Between the forearm of an underwater arm and its rotating hand, a block pitches 60° each way. Datum: the pitch axis, midway between the fork's cheeks; z points to the hand, y to the crank's side.

- Fork: 58 mm between cheeks, with a 19.96 mm pin. The cheeks are 18 mm thick, and their round ends reach 31 mm from the axis. Flanged bushes 20 × 23 mm, flange 1.5 mm, are available.
- A cylinder is pinned to the fork 200 mm behind the axis. Its rod eye, 20 mm wide and 36 mm across, takes a 19.96 mm pin, 53 mm long, at y = 45.6, z = −6.4. A groove in that pin, 5.4 mm wide and 19 mm from its middle, takes an M5 set screw.
- The hand's motor bolts to a face square to z: four M8 threads at x = ±36, y = ±16, and two 8 mm dowels at x = ±20 that stand out 9 mm.
- Cylinder: 16.9 kN. Roll torque: 250 N m.
- Sea water; 12 a year.

One milled piece of 6061-T6 holds pivot, crank and motor face in line. The body is 54.6 mm wide; with two bush flanges that makes 57.6, or 0.2 mm clear on each side in the fork. A 22 mm slot gives the rod eye 1 mm a side and leaves cheeks of 16.3 mm. Half the cylinder's push on the crank pin then gives 8,450 / (20 × 15.5) = 27 MPa in one cheek. In the other the groove leaves 10.1 mm of pin to bear, which gives 8,450 / (20 × 10.1) = 42 MPa; the alloy yields at about 275. At least 8 mm of metal surrounds that hole. The slot ends at z = 16, 4 mm beyond the eye, and above it the block is solid and ties the cheeks.

The motor's screws lie outside the body's width, so a flange 92 × 52 × 15 mm spreads at z = 55, and the screws go in from behind its wings. Their heads stay 33 mm from the axis, 2 mm clear of the fork's cheeks as the block pitches. The dowels carry the roll: 250 / 0.04 = 6.3 kN each. Their holes are 8.1 mm, which allows for scatter in the spacing. The set screw enters from the crank's end face.

The model, in CadQuery:

```python
"""Wrist block."""

import math

import cadquery as cq

ROTATOR_BACK = [(x, y) for x in (-16, 16) for y in (-36, 36)]
FLANGE_T = 15
DOWEL_D = 8
DOWEL_OUT = 9
BACK_DOWELS = [(0, -20), (0, 20)]
DOWEL_HOLE = DOWEL_D + 0.1  # room for the scatter of two holes' distance
FORK_BLOCK = 54.6
FORK_SLOT = 22
PIN = 20
SMALL_RAM = dict(crank=46, groove=19)
CRANK_MIN, SWEEP = 22, 120  # angle at a pivot between cylinder base and crank pin, retracted; and its travel
WRIST_FACE = 55

crank_angle = math.radians(CRANK_MIN + SWEEP / 2)
WRIST_CRANK = (SMALL_RAM["crank"] * math.sin(crank_angle), -SMALL_RAM["crank"] * math.cos(crank_angle))  # y, z

half = FORK_BLOCK / 2
side = cq.Workplane("YZ", origin=(half, 0, 0))
back = cq.Workplane("XY", origin=(0, 0, WRIST_FACE))
end = cq.Workplane("ZX", origin=(0, 65, 0))

# Fork block: outline in y and z, then its rounded corners (y, z, radius)
block = (
    cq.Workplane("YZ")
    .polyline([(-26, -26), (65, -26), (65, 12), (26, 34), (26, WRIST_FACE), (-26, WRIST_FACE)])
    .close()
    .extrude(half, both=True)
)
for y, z, r in [(-26, -26, 25), (65, -26, 19), (65, 12, 15), (26, 34, 11)]:
    block = block.edges(cq.selectors.NearestToPointSelector((0, y, z))).fillet(r)

# Flange
block = block.union(back.rect(92, 52).extrude(-FLANGE_T))

# Fork slot
block = block.cut(
    cq.Workplane("XY", origin=(0, 20, -30)).rect(FORK_SLOT, 100).extrude(46)
)

# Pivot and crank pin
block = block.copyWorkplane(side).pushPoints([(0, 0)]).hole(PIN + 3, FORK_BLOCK)
block = block.copyWorkplane(side).pushPoints([WRIST_CRANK]).hole(PIN, FORK_BLOCK)

# Tapped from the block's face to the groove of the crank pin
block = (
    block.copyWorkplane(end)
    .pushPoints([(WRIST_CRANK[1], SMALL_RAM["groove"])])
    .hole(5, 65 - WRIST_CRANK[0])
)

# Rotator screws and dowels
block = block.copyWorkplane(back).pushPoints([(y, x) for x, y in ROTATOR_BACK]).hole(9, FLANGE_T)
block = block.copyWorkplane(back).pushPoints([(y, x) for x, y in BACK_DOWELS]).hole(DOWEL_HOLE, DOWEL_OUT + 2)

result = block
```
